This body slides on two guide rods and carries a pendulum. Datum is midway between the rods, x along the track. Ball bushes, 15 mm across and 45 long, sit at y = ±33, z = 0. A fixed rail, 40 x 20 mm, lies centred between them; the body may dip 2 mm toward it. Screw heads below reach z = −12. The belt's back runs at z = 18, held by clamps on M3 screws at x = ±15.24, y = ±11. A 3 mm sensor plate lies on the front at y = −44, on M3 x 6 screws at x = ±15, z = 10.5 and x = 0, z = 0. Rubber bumpers 10 mm thick sit on both ends, at z = 13.5 to 19.5; the stops are 464 mm apart and travel must be at least 350. Loads are 16 N from the belt and a 1.1 kN end blow. Low mass matters. 300 a year.

Low mass and true bores at this volume suggest milling from 6061-T6 flat bar. The body is a bridge, 40 x 88 x 27 mm, of about 105 g. With bumpers it is 60 mm long, which leaves 404 mm of travel.

The bridge is 4.5 mm thick, its top at belt height and its underside 3.5 mm above the rail, so a 2 mm dip stays clear. The legs are 46 mm apart, 3 mm from each side of the rail, and end at z = −9, 3 mm above the screw heads. That leaves only 1.5 mm of metal under each bush, so nothing is fixed there. Two M3 holes from above, at x = ±12, lock each bush where 10.5 mm of metal gives good thread.

The lowest front hole breaks into the bush bore, 3.5 mm behind the face. The bores are therefore cut last, to clean its end, and its screw enters only 3 mm.

The model, in CadQuery:

```python
"""Cart. Heights count from the table's top, so the brief's datum, midway between the rods, lies at z = 23 (RAIL_Z)."""

import cadquery as cq

PITCH = {2: 0.4, 2.5: 0.45, 3: 0.5, 4: 0.7, 5: 0.8, 8: 1.25}
LEAD_IN = 0.3
RAIL_Z = 23
GUIDE_Y = 33
CART_L, CART_W, CART_BOTTOM, CART_TOP = 40, 88, 14, 41  # the legs pass 3 over the foot screws
CART_GAP, BRIDGE_T, CART_EDGE = 46, 4.5, 0.3  # the bridge clears the rail by 3.5; a full swing at mid-span dips its front by 2 at most
BUSH_D = 15
BUSH_SCREW_X = 12
BUSH_SCREWS = [(x, y) for x in (-BUSH_SCREW_X, BUSH_SCREW_X) for y in (-GUIDE_Y, GUIDE_Y)]
PLATE_SCREW_X, PLATE_SCREW_Z = 15, 33.5
PLATE_THREAD, PLATE_DRILL = 6.5, 8.5
BELT_PITCH = 5.08
GRIP_SCREW_Y = 11
GRIP_X = 3 * BELT_PITCH
GRIP_SCREWS = [(x, y) for x in (-GRIP_X, GRIP_X) for y in (-GRIP_SCREW_Y, GRIP_SCREW_Y)]
PLATE_SCREWS = [(-PLATE_SCREW_X, PLATE_SCREW_Z), (PLATE_SCREW_X, PLATE_SCREW_Z), (0, RAIL_Z)]

bottom = cq.Workplane("XY", origin=(0, 0, CART_BOTTOM))
gap = bottom.box(CART_L, CART_GAP, CART_TOP - CART_BOTTOM - BRIDGE_T, centered=(True, True, False))

cart = (
    bottom.box(CART_L, CART_W, CART_TOP - CART_BOTTOM, centered=(True, True, False))
    .edges("not |Z")
    .chamfer(CART_EDGE)
    .cut(gap)
)
cart = (
    cart.copyWorkplane(cq.Workplane("YZ", origin=(CART_L / 2, 0, RAIL_Z)))
    .pushPoints([(-GUIDE_Y, 0), (GUIDE_Y, 0)])
    .cskHole(BUSH_D, BUSH_D + 2 * LEAD_IN, 90)
)
cart = (
    cart.copyWorkplane(cq.Workplane("XY", origin=(0, 0, CART_TOP)))
    .pushPoints(BUSH_SCREWS + GRIP_SCREWS)
    .hole(3, CART_TOP - RAIL_Z)
)
cart = (
    cart.copyWorkplane(cq.Workplane("XZ", origin=(0, -CART_W / 2, 0)))
    .pushPoints(PLATE_SCREWS)
    .cboreHole(3 - PITCH[3], 3, PLATE_THREAD, PLATE_DRILL)
)

result = cart
```
